A rover's suspension arm turns on a fixed 19.95 mm axle that sticks out of the side of the body. Something must keep the arm at its distance from the body's axle housing. With the housing's outer face as zero, the arm's plastic bush has its flange face, 30 mm across, at 12.5 mm, and the arm needs 0.2 mm of end play. A body wall from 0 to 2 mm has a 30 mm hole round the axle. On a 20 degree side slope up to 140 N pushes the arm inward while it swings slowly. The place is dusty, and two are needed a year.

The job is a plain thrust collar, so it is a sleeve turned from 303 stainless steel bar. Its length follows from the gap: 12.5 less 0.2 of play gives 12.3 mm.

The bore is 20.2 mm, which slides over the 19.95 mm axle by hand. The outside is 28 mm. That passes the wall's 30 mm hole with 1 mm all round and still backs most of the bush's flange.

Both ends have 0.5 mm chamfers inside and out, so no sharp edge cuts into the plastic. The face that is left runs from 21.2 to 27 mm, about 220 mm². At 140 N the pressure is 0.6 MPa, low for a dry plastic flange.

Bare 6061 would be wrong for this dusty place. Grit beds in the plastic and scores the soft aluminium, and the rough face then wears the flange and opens the end play. 303 stainless steel is harder and scores less. It makes each sleeve 29 g instead of 10 g, which matters little with two on a rover.

The part in OpenSCAD (millimetres):

```openscad
// Axle spacer, of 303 stainless steel, since a plastic flange rubs on its end in dust.

$fn = 96;

TUBE = 25;
BOX_W = 465;
SIDE = BOX_W / 2;
SPACER_D = 28;
AXLE_SPACER_BORE = 20.2;
SPACER_EDGE = 0.5;
END_PLAY = 0.2;
PIVOT_BUSH = [20, 23, 16.5, 30, 1.5];  // bore, seat, length, flange and its thickness
LEG_X = 265;
PLATE = 6;
AXLE_SPACER_L = LEG_X - TUBE / 2 - PLATE - PIVOT_BUSH[4] - END_PLAY - SIDE;

module spacer(bore, outside, length, edge) {
    rotate_extrude()
        polygon([
            [bore / 2 + edge, 0],
            [outside / 2 - edge, 0],
            [outside / 2, edge],
            [outside / 2, length - edge],
            [outside / 2 - edge, length],
            [bore / 2 + edge, length],
            [bore / 2, length - edge],
            [bore / 2, edge]
        ]);
}

spacer(AXLE_SPACER_BORE, SPACER_D, AXLE_SPACER_L, SPACER_EDGE);
```
